A fixed vertical steel tube carries cables up through the base of a handling robot. We need the part that holds it in the base's iron deck.

Datum: the tube's axis and the deck's flat underside.
- The tube has a collar, 116 mm across and 4 thick, in a 117 mm recess. The collar stands 0.2 proud of the deck.
- Below the collar the tube is 99 across and ends 6 lower.
- An O-ring above the collar seals grease.
- The deck is 28 thick, with grease on top, so nothing may break through.
- A grease fitting comes within 84 of the axis.

A lip seal turns round the tube's top and drags with about 5 N m. The tube must neither turn nor drop. It has to come out downward for service. 300 a year.

The collar has to be pressed up all round, so a flat ring under it is enough. It is laser-cut from 6 mm S235, tumbled and zinc-plated; at 300 a year that needs no tool.

The bore is 100.2, which passes the 99 mm tube and leaves a ring almost 8 wide bearing on the collar. Because the collar stands 0.2 proud, the ring meets it before it meets the deck, and the screws' force goes into the clamp.

Holding 5 N m at a radius of 54 takes 93 N of friction, or about 0.9 kN of clamping at a coefficient of 0.1. Four M6 give that many times over. Their 6.6 holes lie on a 136 circle, so the threads keep 6 mm of iron beside the recess, and blind holes stay well inside the 28 mm deck.

The outside is 154, which clears the grease fitting by 7.

The part in build123d (millimetres):

```python
"""Tube flange. Its lower face is at z = 0 and its upper face meets the collar at z = 6, so the deck's underside is at z = 6.2."""

import math
from build123d import *

def polar(r, angle, centre=(0, 0)):
    return (centre[0] + r * math.cos(math.radians(angle)), centre[1] + r * math.sin(math.radians(angle)))


def ring(r, count, start=0, centre=(0, 0)):
    return [polar(r, start + 360 * k / count, centre) for k in range(count)]


METRIC = {3: (0.5, 3.4, 5.5, 2.5), 4: (0.7, 4.5, 7, 3), 5: (0.8, 5.5, 8.5, 4), 6: (1, 6.6, 10, 5), 8: (1.25, 9, 13, 6), 10: (1.5, 11, 16, 8),
          12: (1.75, 13.5, 18, 10), 16: (2, 17.5, 24, 14), 20: (2.5, 22, 30, 17), 24: (3, 26, 36, 19)}
TUBE_SEAL = (100, 120, 12)
CABLE_TUBE_SCREWS = ring(68, 4, 45)

with BuildPart() as flange:
    with BuildSketch():
        Circle(77)
        Circle(TUBE_SEAL[0] / 2 + 0.1, mode=Mode.SUBTRACT)
        with Locations(CABLE_TUBE_SCREWS):
            Circle(METRIC[6][1] / 2, mode=Mode.SUBTRACT)
    extrude(amount=6)

result = flange.part
```
